This piece holds the barrel of a hand paste dispenser and carries the hinge of its lever. Measured from the barrel's axis and the underside of its flange, the hinge axis lies 20 mm out and 7.7 mm up. The tube is 18.5 to 18.7 mm in diameter and must drop in from above. Its flange is 34.4 mm long, parallel to the hinge, 22 mm wide and 3 mm thick, and must not turn right round. The hinge pin is 3.75 mm in diameter and fixed in a fork whose cheeks stand 4.64 mm apart, with a 4 mm radius about the pin. In the worst case the pin pulls 151 N upward and 49 N outward. Fingers, flux and alcohol touch the piece, and 100,000 are needed a year.

The pull acts 20 mm from the axis, while the flange can press back only as far as 11 mm on that side. The piece therefore tries to tilt with up to 151 × 9 = 1,400 N·mm. A closed ring 10.5 mm high takes this against the tube.

It is injection moulded in PA6-GF30, parted on the plane through barrel axis and lug, with slides for the bore. The bore is 18.9 mm at the bottom and 19.1 mm at the top, so the largest tube has at least 0.2 mm of clearance. A 28.8 mm rim supports the flange.

The bracket is 9 mm wide, recessed from both sides to a 3 mm web with 2.2 mm borders. This avoids a solid lump and keeps bending below 10 MPa. The lug is 4.2 mm thick, with 0.22 mm of play at each cheek, and its 3.95 mm hole lets the pin turn. Its inner face is 16 mm from the axis, so the flange's ears, which reach 17.2 mm, can't pass it.

CAD program (FreeCAD, mm):

```python
"""Collar."""

from math import radians, sin, sqrt, tan

import FreeCAD as App
import Part
from FreeCAD import Vector

DRAFT = 1
CORE_DRAFT = 0.6
BLEND = 0.4
LOAD_ARM, SEAT_DROP = 20, 7.7  # from the pin to the barrel's axis, and down to the rim
LUG_T = 4.2
LUG_HOLE = 3.95
LEG_H = 8
CROOK_R = 1.5
TIP_R = 1
COLLAR_BORE, COLLAR_D, COLLAR_H, COLLAR_EDGE = 18.9, 23.4, 10.5, 0.8
RIM_D, RIM_T, RIM_EDGE, RIM_SLOPE, SEAM_R = 28.8, 2.8, 1.1, 0.2, 0.3
BRACKET_W, BRACKET_DROP, BRACKET_CUT, BRACKET_WALL = 9, 0.6, 5.6, 2.2
BRACKET_WEB = 3
CORE_SLOPE = tan(radians(CORE_DRAFT))


def rounded(points, radii, y=0):
    corners = [Vector(x, y, z) for x, z in points]
    ends, arcs = [], []
    for i, (p, r) in enumerate(zip(corners, radii)):
        a = (corners[i - 1] - p).normalize()
        b = (corners[(i + 1) % len(corners)] - p).normalize()
        half = a.getAngle(b) / 2
        start, end = p + a * (r / tan(half)), p + b * (r / tan(half))
        ends.append((start, end))
        if r > 0:
            middle = p + (a + b).normalize() * (r / sin(half) - r)
            arcs.append(Part.Arc(start, middle, end).toShape())
        else:
            arcs.append(None)
    edges = []
    for i, arc in enumerate(arcs):
        edges.append(Part.LineSegment(ends[i - 1][1], ends[i][0]).toShape())
        if arc:
            edges.append(arc)
    return Part.Wire(edges)


def bracket_outline(inset=0):
    back, top, foot = LOAD_ARM + LEG_H / 2 - inset, -BRACKET_DROP - inset, inset - COLLAR_H
    cut = BRACKET_CUT - inset * (2 - sqrt(2))
    return [(inset, foot), (back - cut, foot), (back, foot + cut), (back, top), (inset, top)]


def drafted(inset, radius, y_start, y_end, draft):
    shrink = abs(y_end - y_start) * tan(radians(draft))
    wide = rounded(bracket_outline(inset), [radius] * 5, y_start)
    narrow = rounded(bracket_outline(inset + shrink), [radius - shrink] * 5, y_end)
    return Part.makeLoft([wide, narrow], True, True)


def edges_at(shape, y):
    return [e for e in shape.Edges if all(abs(v.Y - y) < 1e-4 for v in e.Vertexes)]


def collar_bore():
    return Part.makeCone(
        COLLAR_BORE / 2, COLLAR_BORE / 2 + COLLAR_H * CORE_SLOPE, COLLAR_H, Vector(0, 0, -COLLAR_H)
    )


ring, rim = COLLAR_D / 2, RIM_D / 2

# Bracket, recessed at both sides
collar = drafted(0, TIP_R, 0, -BRACKET_W / 2, DRAFT)
collar = collar.makeFillet(BLEND, edges_at(collar, -BRACKET_W / 2))
pocket = drafted(BRACKET_WALL, COLLAR_EDGE, -BRACKET_W / 2, -BRACKET_WEB / 2, 3 * DRAFT)
collar = collar.cut(pocket)
collar = collar.makeFillet(BLEND, edges_at(collar, -BRACKET_WEB / 2))

# Hinge lug
front, back = LOAD_ARM - LEG_H / 2, LOAD_ARM + LEG_H / 2
crook_x, crook_z = front - CROOK_R, CROOK_R - BRACKET_DROP
outline = Part.makePolygon(
    [
        Vector(crook_x, 0, -BRACKET_DROP),
        Vector(0, 0, -BRACKET_DROP),
        Vector(0, 0, -BRACKET_DROP - 1),
        Vector(front, 0, -BRACKET_DROP - 1),
        Vector(front, 0, -BRACKET_WALL),
        Vector(back, 0, -BRACKET_WALL),
        Vector(back, 0, SEAT_DROP),
    ]
)
tip = Part.Arc(
    Vector(back, 0, SEAT_DROP),
    Vector(LOAD_ARM, 0, SEAT_DROP + LEG_H / 2),
    Vector(front, 0, SEAT_DROP),
).toShape()
leg = Part.LineSegment(Vector(front, 0, SEAT_DROP), Vector(front, 0, crook_z)).toShape()
crook = Part.Arc(
    Vector(front, 0, crook_z),
    Vector(crook_x + CROOK_R / sqrt(2), 0, crook_z - CROOK_R / sqrt(2)),
    Vector(crook_x, 0, -BRACKET_DROP),
).toShape()
lug = Part.Face(Part.Wire(outline.Edges + [tip, leg, crook])).extrude(Vector(0, -LUG_T / 2, 0))
lug = lug.cut(
    Part.makeCylinder(LUG_HOLE / 2, LUG_T / 2, Vector(LOAD_ARM, 0, SEAT_DROP), Vector(0, -1, 0))
)
collar = collar.fuse(lug).removeSplitter()
collar = collar.fuse(collar.mirror(Vector(0, 0, 0), Vector(0, 1, 0))).removeSplitter()

# Ring, rim and the seam opposite the bracket
section = rounded(
    [
        (0, -COLLAR_H),
        (ring, -COLLAR_H),
        (ring, -RIM_T - RIM_SLOPE),
        (rim, -RIM_T),
        (rim, 0),
        (0, 0),
    ],
    [0, COLLAR_EDGE, BLEND, RIM_EDGE, RIM_EDGE, 0],
)
barrel = Part.Face(section).revolve(Vector(0, 0, 0), Vector(0, 0, 1), 360)
seam = Part.makeCylinder(SEAM_R, COLLAR_H - RIM_T, Vector(-ring, 0, COLLAR_EDGE - COLLAR_H))
collar = collar.fuse(barrel).fuse(seam).removeSplitter().cut(collar_bore()).removeSplitter()

result = collar
Part.show(result)
```
